- Wipes hard floors behind a robot vacuum, dry or damp, and is taken off by hand for washing.
- Carrier: a flat plate, 134 x 80 mm with 3 mm corners, which floats on a spring. Its underside is normally 3.8 mm above the floor and can rise by 1.2 mm.
- Fastening: two hook-and-loop strips, 120 x 20 mm and 1.8 mm thick when closed, centred 27 mm in front of and behind the plate's middle.
- Pressure: 0.75 N in all.
- Drag matters: the drive has only about 1 N of push.
- 200,000 a year, plus whatever is sold as spares.

With only 0.75 N on it, the cloth has to pick up dust by its fibres, not by pressure: over 134 x 80 mm that is 70 Pa. Needled microfibre felt suits this, holds some water, and does not fray at a cut edge, so it needs no hem.

- It matches the plate's outline, 134 x 80 mm with 3 mm corners. All of it is backed, and only 3 mm in front and behind and 7 mm at the sides lie outside the strips, so its edges should not fold under.
- It is 2 mm thick. With 1.8 mm of tape, that fills the normal 3.8 mm under the plate, and the spring takes up scatter or swelling of up to 1.2 mm.
- A plain rectangle is cut from sheet on a steel-rule die, which is cheap to make and lets the pieces nest with little waste.
- The soft strips are sewn on, so they survive washing.

The part in CadQuery (millimetres):

```python
"""Mop cloth."""

import cadquery as cq

CLOTH_SIZE = (134, 80, 3)
CLOTH_T = 2

w, l, r = CLOTH_SIZE
cloth = cq.Workplane("XY").rect(w, l).extrude(CLOTH_T).edges("|Z").fillet(r)

result = cloth
```
